A robot's sprocket hub slides onto a keyed shaft and must be kept from sliding off again.

- The shaft is 30 mm across, with an M8 thread in its end.
- The hub's outer face has a recess on the same axis, 36.4 mm across and 6 mm deep. An 8 mm wide keyway, 3.3 mm deep, cuts into its floor from the shaft's bore. The shaft ends 1 mm below the floor of that recess.
- This part, with one M8 countersunk screw (head 17.9 mm), must press the hub inward against a bearing with about 10 kN.
- Neither it nor its screw may stand out beyond the hub's face.
- Wet and muddy surroundings; the hub must come off for service.
- Needed: 240 a year.

Because the shaft stops 1 mm short, a disc in the recess rests only on the hub, and the screw's whole pull goes into clamping it. The disc is 36 mm across, which gives 0.2 mm of play a side and a ring of contact 3 mm wide round the shaft. Less its chamfer and the keyway, that is about 245 mm², so 10 kN presses with 41 MPa. Bending is the harder load: with 8 mm from the screw's head to the ring, it is about 10,000 × 8 / π / 128 = 200 MPa across the middle. Mild steel, which yields at 235, is just enough.

It is 6 mm thick, and so ends flush with the hub. The countersink opens to 18 mm for the screw's head and runs 4.5 mm deep to a 9 mm hole, which leaves 1.5 mm of straight bore below.

A round part with everything on one axis is quickest turned from bar and parted off. Both rims have 0.4 mm chamfers, so that it drops into the recess. A black zinc finish keeps rust off.

CAD program (build123d, mm):

```python
"""End cap."""

from build123d import *

CAP_D = 36
CAP_T = 6
M8_CLEAR = 9


def turned(*points):
    """Half section for a revolve about z. A point is (diameter, z), (diameter, z, chamfer) or, for a rounded corner, (diameter, z, radius, any fourth value)."""
    sharp, outline = [Vector(p[0] / 2, p[1]) for p in points], []
    for k, p in enumerate(points):
        near = (sharp[k - 1], sharp[(k + 1) % len(sharp)])
        outline += [sharp[k] + (n - sharp[k]).normalized() * p[2] for n in near] if len(p) == 3 else [sharp[k]]
    face = Face(Wire.make_polygon([(v.X, 0, v.Y) for v in outline]))
    for d, z, radius, _ in (p for p in points if len(p) == 4):
        face = face.fillet_2d(radius, [face.vertices().sort_by_distance((d / 2, 0, z))[0]])
    return face


with BuildPart() as part:
    revolve(turned((M8_CLEAR, -CAP_T), (CAP_D, -CAP_T, 0.4), (CAP_D, 0, 0.4), (18, 0), (M8_CLEAR, -4.5)), Axis.Z)

result = part.part
```
